Requirements for the fixed plates of a dry, air-applied disc brake, six to a brake and 720 a year:

1. Each lies against friction linings, 126 outside and 76 inside, with a friction of 0.35.
2. It takes up to 183 N m and passes this to six round columns, 16 mm, at radius 72, at 30°, 90° and so on. It must slide along them.
3. Three springs, 15 mm across, stand at the same radius at 0, 120 and 240°. It must not touch them.
4. The drum is round inside, radius 85, but flat on the 180° side, 75 from the axis.
5. When released, the whole pack has only 1.5 mm of play for twelve faces.
6. At most 2.5 mm thick.

1.5 mm over twelve faces is 0.125 mm each, so a warped plate would drag. Each plate is therefore laser-cut from 2.5 mm S235 and ground on both faces to 2.0. It stays bare, as paint would spoil the friction.

The 74 mm bore lies just inside the linings. Outside, the plate has a radius of 79 and a flat at 73, which clear the drum by 6 and 2 mm.

The notches are open to the rim. The six for the columns are 16.4 wide, 0.2 mm a side, so that the plate slides but hardly turns. The three for the springs are 17 wide, 1 mm a side. Even the deepest ends at radius 63.5, and the lining at 63, so no edge cuts into it.

183 N m at radius 72, shared by six columns, is 424 N each. On 2 x 16 mm that is 13 MPa, which mild steel carries easily.

The part in build123d (millimetres):

```python
"""Brake stator."""

from build123d import *

DRUM_FLAT = 75
STEEL_T = 2
STATOR_R = 79
PACK_BORE = 74
TIE_R = 72
TIE_D = 16
TIE_ANGLES = range(30, 360, 60)
SPRING_ANGLES = (0, 120, 240)
SPRING_D = 15
LOW = (Align.CENTER, Align.CENTER, Align.MIN)


def drill(holes):
    """Cuts the holes into the part that is being built: threads at their major diameter, blind holes with the drill's point."""
    for h in holes:
        with Locations(Plane(h["at"], z_dir=h["along"])):
            Cylinder(h.get("ream", h["d"]) / 2, h["depth"], align=LOW, mode=Mode.SUBTRACT)
            if "tap" in h:
                Cylinder(h["tap"] / 2, h["tap_depth"], align=LOW, mode=Mode.SUBTRACT)
            if "countersink" in h:
                Cone(h["countersink"] / 2, 0, h["countersink"] / 2, align=LOW, mode=Mode.SUBTRACT)
            if h.get("blind"):
                with Locations((0, 0, h["depth"])):
                    Cone(h["d"] / 2, 0, 0.3 * h["d"], align=LOW, mode=Mode.SUBTRACT)


def dee(radius, flat):
    """The drum's outline: a circle, flat on its 180° side (-x)."""
    with BuildSketch() as outline:
        Circle(radius)
        with Locations((-flat, 0)):
            Rectangle(radius, 2 * radius, align=(Align.MAX, Align.CENTER), mode=Mode.SUBTRACT)
    return outline.sketch


thickness = STEEL_T
spring_notch = SPRING_D + 2
holes = ()

with BuildPart() as part:
    with BuildSketch():
        add(dee(STATOR_R, DRUM_FLAT - 2))
        Circle(PACK_BORE / 2, mode=Mode.SUBTRACT)
        for angles, wide in ((TIE_ANGLES, TIE_D + 0.4), (SPRING_ANGLES, spring_notch)):
            with Locations(*[Rot(0, 0, a) * Pos(TIE_R + 10, 0) for a in angles]):
                SlotCenterToCenter(20, wide, mode=Mode.SUBTRACT)
    extrude(amount=thickness)
    drill(holes)

result = part.part
```
